The tilt of a scale's display is locked by teeth on its head, which is pressed sideways into this part. Datum: the plane of the teeth's roots, z away from the head, in mm.
- The head has 36 radial teeth between radii 11 and 14.5. They are 0.9 high, 1.7 wide at the root and 0.4 at the tip.
- A plastic (ABS) cheek lies at z 2.5, with four holes of about 3.4 on a 10 mm radius, 90 degrees apart and 4.5 deep. The part is glued there for good.
- The head must lock with its teeth 5 degrees off the lines through those holes.
- An M6 bolt passes through the middle.
- Loads: 11 Nm about the axis, 830 N along it.
- 20,000 a year.

Gluing to an ABS cheek suggests ABS here too, since one solvent cement bonds both. The disc is moulded, 30 mm across and 2.35 mm thick, which fills the space to the cheek and leaves 0.15 mm at the teeth's roots. The load is then on the flanks and not on the faces.

Its 36 V grooves match the teeth, and are 0.15 mm deeper than the tips reach. They run out through the rim. Behind them 1.45 mm of plastic remains.

Four 3 mm pegs, 4 mm long, set the angle, with the grooves 5 degrees off their lines. They can't carry the torque alone: 11 Nm at 10 mm radius is 275 N each, or 39 MPa in shear. The glued face takes it at about 2 MPa, and glue fills the play round the pegs. A tapered 6.8 mm hole clears the bolt.

CAD program (FreeCAD, mm):

```python
"""Tooth disc. Its grooves take the head's teeth, whose roots lie on z = 0; its pegs key it to the cheek."""

import math
import FreeCAD as App
import Part
from FreeCAD import Vector

TILT = 35
CHEEK_IN = 17.5
BOLT_HOLE = 6.6
HEAD_FACE = 15
TEETH, TOOTH_RS, TOOTH_ROOT, TOOTH_TIP, TOOTH_H = 36, (11, 14.5), 1.7, 0.4, 0.9  # they lock the tilt every 10 degrees; their sizes
DISC_D, DISC_T, DISC_PEG_D, DISC_PEG_L, DISC_PEG_R, DISC_PEGS = 30, 2.35, 3, 4, 10, 4  # the disc, and the pegs that key it to the cheek
HEAD_PLAY = CHEEK_IN - HEAD_FACE


def slope(degrees):
    return math.tan(math.radians(degrees))


def post(z, d, h, draft):
    """A round boss or core pin of diameter d at level z, which tapers over the height h (downward if negative)."""
    r = d / 2 - abs(h) * slope(draft)
    return Part.makeCone(d / 2, r, abs(h), Vector(0, 0, z), Vector(0, 0, h))


def teeth(phase=0, over=0):
    """A ring of radial V teeth on z = 0. With over they are longer and higher, to cut the grooves that they mesh with."""
    tip = TOOTH_TIP - (TOOTH_ROOT - TOOTH_TIP) * over / TOOTH_H
    x = TOOTH_RS[0] - 2 * over
    profile = Part.makePolygon([
        Vector(x, -TOOTH_ROOT / 2, 0),
        Vector(x, TOOTH_ROOT / 2, 0),
        Vector(x, tip / 2, TOOTH_H + over),
        Vector(x, -tip / 2, TOOTH_H + over),
        Vector(x, -TOOTH_ROOT / 2, 0),
    ])
    tooth = Part.Face(profile).extrude(Vector(TOOTH_RS[1] - TOOTH_RS[0] + 8 * over, 0, 0))
    return [tooth.rotated(Vector(0, 0, 0), Vector(0, 0, 1), phase + i * 360 / TEETH) for i in range(TEETH)]


peg = post(HEAD_PLAY, DISC_PEG_D, DISC_PEG_L, 0.6).translated(Vector(DISC_PEG_R, 0, 0))
pegs = [peg.rotated(Vector(0, 0, 0), Vector(0, 0, 1), i * 360 / DISC_PEGS) for i in range(DISC_PEGS)]

result = (
    post(HEAD_PLAY, DISC_D, -DISC_T, 2)
    .fuse(pegs)
    .cut(teeth(-TILT, 0.15))
    .cut(post(0, BOLT_HOLE + 0.2, HEAD_PLAY, 2))
    .removeSplitter()
)
Part.show(result)
```
